Once the toothed belt has been stretched over a pool robot's wheel, something must stop it from walking off outboard. That is this part; the wheel's own web guards the inner side.

Take the wheel's axis and the outer end of its rim as datum. The rim's bore is 56 mm in radius with a 0.8 mm lead-in. Three posts for 3.5 mm thread-forming screws stand on a 48 mm radius, 120 degrees apart, flush with the rim's end. A rib about 1.9 mm thick joins each post to the rim, starting 1 mm below that end; its corners with post and rim are rounded by 1.2 mm.

The belt's teeth reach in to a radius of 58.5 mm and end 0.3 mm inside the datum. Its band, whose inner face is at 61.7 mm, runs on 3.5 mm past the datum, and must not be touched. A cover leaves 4 mm outboard at the edge and 6.5 mm over the screws.

In a turn on dry ground the belt pushes sideways with up to 40 N. Expect sand and pool water. Yearly need: 120,000.

The belt's teeth will rub on this face in sandy water, so I choose acetal, which slides without grease. At 120,000 a year it is injection moulded.

The working face is a ring of 61 mm outer radius, flat out to 59.8 mm and bevelled back by 0.4 mm from there to its edge. That overlaps the teeth by 2.5 mm, 1.3 mm of it flat, and stays 0.7 mm clear of the band. It is 2.6 mm thick, inside the 4 mm available, and its inner edge lies at 43 mm, just enough to surround the screw holes on the 48 mm circle.

A spigot 8 mm deep enters the rim's bore with 0.15 mm of radial play. It centres the ring, so the 4 mm screw holes needn't. Three notches in the spigot straddle the wheel's ribs and turn the holes onto their posts during assembly. They flare outward to clear the ribs' rounded roots.

The corner between spigot and ring is rounded by 1 mm, because the 40 N side push bends the ring there.

CAD program (build123d, mm):

```python
"""Wheel flange. Screwed on after the belt, it keeps the belt's teeth on the wheel; z = 0 is the rim's end."""

import math
from build123d import *

DRAFT = 1
UP = (0, 0, 1)
CUT = Mode.SUBTRACT
RIM_BORE = 56
FLANGE_FILLET = 1
FLANGE_R, FLANGE_T, FLANGE_SCREW_R, FLANGE_SCREWS = 61, 2.6, 48, 3


def lean(height, draft=DRAFT):
    return abs(height) * math.tan(math.radians(draft))


def peg(at, d, length, way=UP, draft=DRAFT):
    """A boss, pin or hole of diameter d at its foot, which narrows along its way."""
    plane = Plane(at, z_dir=way)
    return Solid.make_cone(d / 2, d / 2 - lean(length, draft), length, plane) if draft else Solid.make_cylinder(d / 2, length, plane)


def slab(points, start, end, plane=Plane.YZ, r=0, taper=0):
    """An outline, drawn out from start to end along the plane's normal."""
    with BuildPart() as body:
        with BuildSketch(plane.offset(start)) as outline:
            with BuildLine():
                Polyline(*points, close=True)
            make_face()
            if r:
                fillet(outline.vertices(), r)
        extrude(amount=abs(end - start), dir=plane.z_dir * (1 if end > start else -1), taper=taper)
    return body.part


def turned(points, at=(0, 0, 0)):
    """A body of revolution from (radius, height) points."""
    with BuildPart() as body:
        with BuildSketch(Plane.XZ):
            with BuildLine():
                Polyline(*points, close=True)
            make_face()
        revolve(axis=Axis.Z)
    return body.part.moved(Location(at))


def through(at, d, long, way=UP):
    return peg(at, d, long, way, draft=0)


def inside_corners(part, least=50):
    """The edges at which two faces close a hollow corner, turning by so many degrees or more."""
    first, corners = {}, ShapeList()
    for face in part.faces():
        for edge in face.edges():
            normal = face.normal_at(edge @ 0.5)
            if edge in first and first[edge].get_angle(normal) > least and first[edge].cross(normal).dot(edge % 0.5) > 0:
                corners.append(edge)
            first[edge] = normal
    return corners


def polar(r, degrees):
    return r * math.cos(math.radians(degrees)), r * math.sin(math.radians(degrees))


FLANGE_HOLES = [polar(FLANGE_SCREW_R, k * 360 / FLANGE_SCREWS) for k in range(FLANGE_SCREWS)]

r = RIM_BORE - 0.15
with BuildPart() as flange:
    add(turned([(r - 2.3, 0), (r - 2.2, -8), (r - 0.6, -8), (r - 0.1, -7.2), (r, 0)]))
    add(turned([(FLANGE_SCREW_R - 5, 0), (FLANGE_R - 1.2, 0), (FLANGE_R, 0.4), (FLANGE_R, FLANGE_T), (FLANGE_SCREW_R - 5, FLANGE_T)]))
    fillet(inside_corners(flange.part), FLANGE_FILLET)
    with PolarLocations(0, FLANGE_SCREWS):  # notches for the wheel's ribs, flared for their fillets
        add(slab([(r + u, s * v) for s in (1, -1) for u, v in ((-4, 2.6), (-2.1, 1.15), (-1.2, 1.15), (1.6, 3.9))[::s]], 0, -9, Plane.XY, 0, -DRAFT), mode=CUT)
    add([through((x, y, -1), 4, 5) for x, y in FLANGE_HOLES], mode=CUT)

result = flange.part
```
